Design the flat side of a painted cabinet that acts as the pedestal of a dining table. It closes the space between two corner posts and stiffens them.

The posts are 630 mm high and stand 200 mm apart. Measure from the panel's outer face, which is flush with the posts, and from its centre. Dowels 8 mm thick and 30 mm long join it to each post, 9 mm in from the outer face, at mid-height and 200 mm above and below. The posts take 16 mm of hole. Inside, the end of a shelf comes to 19 mm from the outer face.

The table top's board rests on its upper edge and the base lies under its lower one. It shares about 1 kN with the posts. Indoor use; two per table, 4,000 a year.

A plain rectangle of 18 mm MDF, 200 x 630 mm, does this job. It takes paint well and comes in stock thickness. At 18 mm it stays 1 mm clear of the shelf, and it puts the dowels at mid-thickness with 5 mm of board on each side of them. In a 15 mm board the inner side would have only 2 mm.

Strength is not the limit: 1 kN over 200 x 18 mm is 0.3 MPa.

Each long edge has three holes, 8 mm across and 16 mm deep. Two such holes give a 30 mm dowel 2 mm to spare, so glue at the bottom does not hold the joint open. The outline is routed and the edge holes are drilled in a jig. The panel is symmetrical from top to bottom and from front to back, so one part serves both sides of the cabinet.

The part in FreeCAD (millimetres):

```python
"""Side panel."""

import FreeCAD as App
import Part
from FreeCAD import Vector

SIDES = (-1, 1)
BOARD = 18
DOWEL_D = 8
DOWEL_DEPTH = 16
CAB_W = 360
CAB_H = 630
POST_R = 50
POST_FLAT = 30
SIDE_DOWEL_PITCH = 200
POST_Y = CAB_W / 2 - POST_R
SIDE_W = 2 * (POST_Y - POST_FLAT)

SIDE_DOWELS = [(0, k * SIDE_DOWEL_PITCH) for k in (-1, 0, 1)]

side = Part.makeBox(BOARD, SIDE_W, CAB_H, Vector(0, -SIDE_W / 2, -CAB_H / 2))
for j in SIDES:
    dowels = [
        Part.makeCylinder(DOWEL_D / 2, DOWEL_DEPTH, Vector(BOARD / 2 + x, j * SIDE_W / 2, z), Vector(0, -j, 0))
        for x, z in SIDE_DOWELS
    ]
    side = side.cut(dowels)

result = side
Part.show(result)
```
